Two matched ball bearings, 10 mm across, sit in the end wall of a small positioner, with their outer rings 0.2 mm proud of it. Something must clamp those outer rings without touching the inner rings (5.2 mm across) or the locknut turning in front of them (5.8 mm over its corners), and hold against 10 N of thrust. From the bearing axis, M1.6 threads lie 7 mm to either side, the surrounding cover leaves room for 21 x 15 mm with round ends, and a belt can wander to within 1.9 mm of the rings; make 600 a year.

A flat plate does this job, because the rings already stand proud of the wall. As the two screws tighten, the plate meets the outer rings first and stays 0.2 mm off the wall.

I laser-cut it from hard 301 stainless sheet, which takes the slight bending between screws and rings elastically. It needs no folding or machining.

- **Opening:** 8.5 mm, so the plate overlaps the outer ring by 0.75 mm all round and clears the locknut's corners by more than 1 mm.
- **Thickness:** 1.5 mm, leaving at least 0.4 mm to the belt.
- **Outline:** 20 x 14 mm with round ends, 0.5 mm inside the cover's room.
- **Screw holes:** 1.8 mm at 14 mm spacing, loose enough for the plate to settle on the rings.

The model, in OpenSCAD:

```openscad
// Bearing retainer.

$fn = 96;

CLEAR_M1_6 = 1.8;
RING_BORE = 8.5;
RETAINER_L = 20;
RETAINER_W = 14;
RETAINER_T = 1.5;
RETAINER_PITCH = 14;

eps = 0.01;

module slot_overall(length, width) {
    hull()
        for (side = [-1, 1])
            translate([side * (length - width) / 2, 0])
                circle(d = width);
}

module hole(d) {
    translate([0, 0, -eps])
        cylinder(d = d, h = RETAINER_T + 2 * eps);
}

module retainer() {
    difference() {
        linear_extrude(height = RETAINER_T)
            slot_overall(RETAINER_L, RETAINER_W);
        hole(RING_BORE);
        for (side = [-1, 1])
            translate([side * RETAINER_PITCH / 2, 0, 0])
                hole(CLEAR_M1_6);
    }
}

retainer();
```
